A small robot car has a lower and an upper deck, joined by M3 posts 30 mm long. Design one piece that serves as both. Datum: its middle, x across, y along.

- Wheels: 65 mm across, axles at y = ±58, tyres from x = ±54 to ±80. Axles lie 11.5 mm above the lower deck's top face. The deck should meet obstacles before the tyres do.
- Four gearboxes, 18.8 mm wide, centred on x = ±39. Flat tabs 3 mm thick and 11.7 mm wide pass the deck on both flanks of each, at y = ±37.5. Their 16 mm heads pull up from below with up to 25 N.
- Encoder discs, 24.4 × 2 mm, on the axles at x = ±22, each with a fork sensor of 13 × 6 mm.
- Motor leads rise near both ends, with plugs of 5.8 × 7.8 × 4.1 mm.
- Boards and sensors on M3 screws; 1 kg on the upper deck.
- Within 280 × 160 mm. 40,000 a year, indoors.

Nothing the deck holds needs a bend or a raised seat, so it is a flat piece: 3 mm acrylic, laser-cut, with no tool to pay for.

The body is 100 mm wide, 4 mm clear of each tyre. Bumpers begin at y = 93, beyond the tyres' 90.5, and bring the length to 255 mm. They shield all but the tyres' outer 5 mm, so an obstacle there meets the tyre first, and the need is missed: the bumpers' tips must go out from x = ±75 to ±80, each with a straight end 3 mm long, which just fits the 160 mm. Wings 36 mm long stand in the 51 mm gap between the wheels and carry the two middle posts.

Tab slots are 3.4 × 12 mm, to take thick sheet. The outer ones break the edge as notches 1.8 mm deep. Each disc gets a cross: a 6 × 20 mm arm leaves it 2 mm a side, and a 14 × 6.5 mm arm takes the sensor. Openings of 19 mm pass the plugs.

Six of the 3.2 mm holes take posts; 43 are for boards and sensors. With 10 N midway between the wing posts, 113 mm apart, a 36 mm strip less two holes sees 283 / 44.4 = 6.4 MPa.

CAD program (CadQuery, mm):

```python
"""Deck."""

import math
import cadquery as cq

M3_HOLE = 3.2
SHEET = 3  # extruded, ISO 7823-2, so 2.85 to 3.15; a kit's decks and tabs are cut from one sheet
DECK_L, DECK_W, BODY_W = 255, 150, 100
BUMPER_Y = 93
BUMPER_CURVE = [(37, 123.3), (62, 112)]  # where its arcs meet
BUMPER_TIP_R = 1
WING_L = 36
AXLE_Y, MOTOR_X = 58, 39
CROSS_X, CROSS_ARMS = 22, [(6, 20), (14, 6.5)]
TAB_SLOT_L = 12
TAB_SLOT_W = 3.4
OPENING_D, OPENING_Y = 19, 98
SLOT_W = 3
STRAIGHT_SLOT_L, STRAIGHT_SLOT_Y = 65, 115.5
SLANT_SLOT_L, SLANT_SLOT_AT, SLANT_SLOT_ANGLE = 33, (50.2, 106.5), 30
WINDOW, WINDOW_X, WINDOW_PITCH = (4, 8), 17, 8
FRONT_WINDOWS, REAR_WINDOWS = 4, 3  # on each side
MIDDLE_WINDOW_AT = (15, 18.7)
WING_SLOT, WING_SLOT_X = (4, 14), 48.5
POSTS_AT = [(50, 99), (56.5, 0)]  # at both ends
SENSOR_HOLES = [(7, 124.2), (47, 115.8), (59, 108.8), (70, 7), (0, 3.5), (0, AXLE_Y)]  # at both ends
FRONT_HOLES = [(5, 85), (42.5, 85), (42.5, 54.5), (42.5, 37), (5, 37), (0, 33), (0, 26)]
REAR_HOLES = [(45, -12.7), (17.5, -18.5), (0, -76.3), (45, -84), (45, -89.5), (17.5, -103.5)]
CASE_T = 18.8
MOUNT_X = -20.5
TAB_Y = AXLE_Y + MOUNT_X


def both_sides(points):
    return sorted({(side * x, y) for x, y in points for side in (1, -1)})


def both_ends(points):
    return sorted({(x, end * y) for x, y in points for end in (1, -1)})


def four_corners(*points):
    return both_sides(both_ends(points))


# a quarter of the plan, mirrored to both sides and both ends
deck = (
    cq.Workplane("XY")
    .moveTo(-1, DECK_L / 2)
    .lineTo(0, DECK_L / 2, forConstruction=True)  # the bumper starts out square to the centreline
    .tangentArcPoint(BUMPER_CURVE[0], relative=False)
    .tangentArcPoint(BUMPER_CURVE[1], relative=False)
    .tangentArcPoint((DECK_W / 2, BUMPER_Y), relative=False)
    .lineTo(BODY_W / 2, BUMPER_Y)
    .lineTo(BODY_W / 2, WING_L / 2)
    .lineTo(DECK_W / 2, WING_L / 2)
    .lineTo(DECK_W / 2, 0)
    .lineTo(0, 0)
    .close()
    .extrude(SHEET)
    .edges(cq.selectors.NearestToPointSelector((DECK_W / 2, BUMPER_Y, SHEET / 2)))
    .fillet(BUMPER_TIP_R)
    .mirror("XZ", union=True)
    .mirror("YZ", union=True)
)

# motor mounts: a slot and a notch for the tabs, a cross for the disc and its sensor
tab_x = (CASE_T + SHEET) / 2
deck = (
    deck.pushPoints(four_corners((MOTOR_X - tab_x, TAB_Y), (MOTOR_X + tab_x, TAB_Y)))
    .rect(TAB_SLOT_W, TAB_SLOT_L)
    .cutBlind(SHEET)
)
for arm in CROSS_ARMS:
    deck = deck.pushPoints(four_corners((CROSS_X, AXLE_Y))).rect(*arm).cutBlind(SHEET)

# sensor slots in the bumpers
deck = (
    deck.pushPoints(both_ends([(0, STRAIGHT_SLOT_Y)]))
    .slot2D(STRAIGHT_SLOT_L, SLOT_W)
    .cutBlind(SHEET)
)
for x, y in four_corners(SLANT_SLOT_AT):
    deck = (
        deck.pushPoints([(x, y)])
        .slot2D(SLANT_SLOT_L, SLOT_W, -math.copysign(SLANT_SLOT_ANGLE, x * y))
        .cutBlind(SHEET)
    )

# cable openings and windows
front = [(WINDOW_X + k * WINDOW_PITCH, BUMPER_Y) for k in range(FRONT_WINDOWS)]
rear = [(WINDOW_X + k * WINDOW_PITCH, -BUMPER_Y) for k in range(REAR_WINDOWS)]
deck = (
    deck.pushPoints(both_ends([(0, OPENING_Y)]))
    .circle(OPENING_D / 2)
    .cutBlind(SHEET)
    .pushPoints(both_sides([*front, *rear, MIDDLE_WINDOW_AT]))
    .rect(*WINDOW)
    .cutBlind(SHEET)
    .pushPoints(both_sides([(WING_SLOT_X, 0)]))
    .rect(*WING_SLOT)
    .cutBlind(SHEET)
)

deck = (
    deck.pushPoints(four_corners(*POSTS_AT, *SENSOR_HOLES) + both_sides(FRONT_HOLES + REAR_HOLES))
    .circle(M3_HOLE / 2)
    .cutBlind(SHEET)
)

result = deck
```
